Job: press a toothed belt into its anchor, so that the belt pulls the engraver's head along.

The anchor is an aluminium block, 30 mm long along the belt and 24 mm across it. A channel 6.6 mm wide runs along its top, its middle 11.5 mm from the rear edge. The belt lies in it, 6 mm wide, teeth down in nine grooves, and its back stands 0.3 mm above the block until it is pressed flush. On each side of the channel, 7 mm from its middle and halfway along the block, a 3.4 mm hole goes down through the block and can be reached from below.

A cable clamp hangs 5.2 mm above the block, so nothing may stand higher than that. The belt pulls with up to 102 N either way and must not jump a tooth. Dry, indoors. 400 a year.

With 5.2 mm of height a low screw head would still fit on a thinner plate, but there is no room to bring the screw and its key in from above. So the clamp itself holds the threads, and the screws come up through the anchor from below.

It is a flat plate of S235 steel, 5 mm thick, laser cut, then drilled and tapped M3 at 14 mm pitch in a jig, and blackened. Steel holds a short M3 thread well, and 5 mm gives ten turns of it.

The plate is 30 mm long, so it covers all nine grooves; shared evenly, 102 N is about 11 N a tooth. Across the belt it is 23 mm wide, centred on the channel, which brings its edge level with the anchor's rear face and gives it a good seat on both sides. It closes down onto the block, so the squeeze on the belt is always 0.3 mm, however hard the screws are pulled. The corners are rounded to 2 mm.

CAD program (CadQuery, mm):

```python
"""Belt clamp. The origin is the middle of its underside, which lies on the anchor; x runs along the belt."""

import cadquery as cq

CLAMP_T = 5
CLAMP_PITCH = 14
CLAMP_X = (5, 35)


clamp = (
    cq.Workplane("XY")
    .box(CLAMP_X[1] - CLAMP_X[0], 23, CLAMP_T, centered=(True, True, False))
    .edges("|Z")
    .fillet(2)
    .faces(">Z")
    .workplane(origin=(0, 0, CLAMP_T))
    .pushPoints([(0, side * CLAMP_PITCH / 2) for side in (-1, 1)])
    .hole(3)  # A thread at its major diameter
)

result = clamp
```
